- Closes the blind end of a hydraulic cylinder and hinges it to a grapple shell.
- Datum: axis of the hinge pin, 65 mm across.
- The eye hangs between two lugs 76 mm apart. Their rounds have a 52 mm radius and swing about the pin.
- It holds two hardened bushes, 75 mm outside and 31.75 mm long, and needs a grease point.
- Barrel: 120 mm bore, 146.05 mm outside, starting 65 mm from the pin.
- The piston comes to 77 mm from the pin.
- Load: 396 kN push at 350 bar; 261 kN pull.
- Dust and rain.
- 150 a year.

An eye welded onto a flat cap would put a second loaded seam under pulsing pressure. I turn eye and cap from one S355 bar, so the only seam is the one to the barrel.

That seam is a full-depth vee. The base is bevelled 30 degrees down to 123 mm, and a 119.9 mm spigot, 9 mm long, centres the barrel and backs the root. Even if the whole 396 kN reached the seam, it would see 396 kN over 4,870 mm², or 81 MPa.

The eye is a ball of 62 mm radius, flatted to 72 mm, which leaves 2 mm to each lug. The flats run back to 55 mm from the pin, so the lugs' 52 mm rounds can swing past. In pull the eye sees 261 kN over about 3,000 mm², or 87 MPa.

The 75 mm bore takes the two bushes, with 8.5 mm between their ends at the middle. The grease hole comes in there, at 45 degrees on the free side of the ball. Flats and bore are cut after welding, so they are true to the barrel.

The part in build123d (millimetres):

```python
"""Cylinder base."""

import math
from build123d import *

LEAD_IN = 1  # chamfer of bores
PLAY = 0.1  # of the spigot in the barrel
NIPPLE = (10, 1)
NARROW_Y = 38
EYE_PLAY = 2
EYE_SEAT = 75
BORE = 120
BARREL_D = 146.05
EYE_BALL = 62
EYE_END = 60
EYE_W = 2 * (NARROW_Y - EYE_PLAY)
EYE_NIPPLE = 45  # leans from -x toward the eye's free end, -z
BASE_DISC = 55
BARREL_FROM = 65
BASE_FACE = 74
WELD_ROOT, WELD_VEE = 123, 30  # the base's seam is a full-depth vee, backed by the spigot


def turn(point, angle):
    c, s = math.cos(math.radians(angle)), math.sin(math.radians(angle))
    return point[0] * c - point[1] * s, point[0] * s + point[1] * c


def step(origin, angle, along, across=0):
    x, y = turn((along, across), angle)
    return origin[0] + x, origin[1] + y


def bearing_of(a, b):
    return math.degrees(math.atan2(b[1] - a[1], b[0] - a[0]))


def belt(*rounds):
    """The face inside a belt laid anticlockwise round circles (x, y, r): r < 0 is a hollow, and no r a sharp corner."""
    rounds = [(*c, 0)[:3] for c in rounds]
    following = rounds[1:] + rounds[:1]
    normals = [bearing_of(a, b) - math.degrees(math.acos((a[2] - b[2]) / math.dist(a[:2], b[:2]))) for a, b in zip(rounds, following)]
    edges = []
    for a, b, before, after in zip(rounds, following, normals[-1:] + normals, normals):
        if a[2]:
            sweep = (after - before) % 360 - 360 * (a[2] < 0)
            edges.append(Edge.make_three_point_arc(*(step(a, before + sweep * k / 2, a[2]) for k in range(3))))
        edges.append(Edge.make_line(step(a, after, a[2]), step(b, after, b[2])))
    return Face(Wire(edges))


def outline(*corners):
    """The face of an anticlockwise polygon whose corners (x, y, r) are rounded."""
    rounds = []
    for a, b, c in zip(corners[-1:] + corners, corners, corners[1:] + corners[:1]):
        bend = (bearing_of(b, c) - bearing_of(a, b) + 180) % 360 - 180
        r = math.copysign((*b, 0)[2], bend)
        rounds.append((*step(b, bearing_of(a, b), -r * math.tan(math.radians(bend / 2)), r), r))
    return belt(*rounds)


VEE_RUN = (BARREL_D - WELD_ROOT) / 2 * math.tan(math.radians(WELD_VEE))


def eye_nipple(z, outward):
    """The seat of the nipple on the eye at z, whose ball looks outward (1 or -1) along z."""
    return Pos(0, 0, z) * Rot(0, outward * EYE_NIPPLE - 90, 0) * Pos(0, 0, math.sqrt(EYE_BALL**2 - (NIPPLE[0] / 2) ** 2))


BASE_PROFILE = [(0, 0), (2 * EYE_BALL, 0), (2 * EYE_BALL, BASE_DISC), (BARREL_D, BASE_DISC), (BARREL_D, BARREL_FROM - VEE_RUN), (WELD_ROOT, BARREL_FROM),
                (BORE - PLAY, BARREL_FROM), (BORE - PLAY, BASE_FACE - LEAD_IN), (BORE - PLAY - 2 * LEAD_IN, BASE_FACE), (0, BASE_FACE)]
profile = BASE_PROFILE
z = 0
outward = -1
reach = BASE_DISC
blend = 0

with BuildPart() as part:
    with BuildSketch(Plane.XZ) as section:
        with Locations((0, z)):
            Circle(EYE_BALL)
            Rectangle(EYE_BALL, 2 * EYE_END, align=(Align.MIN, Align.CENTER), mode=Mode.INTERSECT)
        add(outline(*[(d / 2, along) for d, along in profile]))
        if blend:
            fillet([v for v in section.vertices() if math.isclose(v.X, profile[-2][0] / 2) and abs(v.Y - z) < EYE_BALL], blend)
    revolve(axis=Axis.Z)
    for side in (-1, 1):
        with Locations(Location((0, side * EYE_W / 2, z), (-side * 90, 0, 0))):
            with Locations((0, side * outward * (reach - BARREL_D / 2))):
                Box(BARREL_D, BARREL_D, BARREL_D, align=(Align.CENTER, Align.CENTER, Align.MIN), mode=Mode.SUBTRACT)
            CounterSinkHole(EYE_SEAT / 2, EYE_SEAT / 2 + LEAD_IN, EYE_W, 90)
    with Locations(eye_nipple(z, outward) * Pos(0, 0, 1)):
        Hole(NIPPLE[0] / 2, EYE_BALL / 2)

result = part.part
```
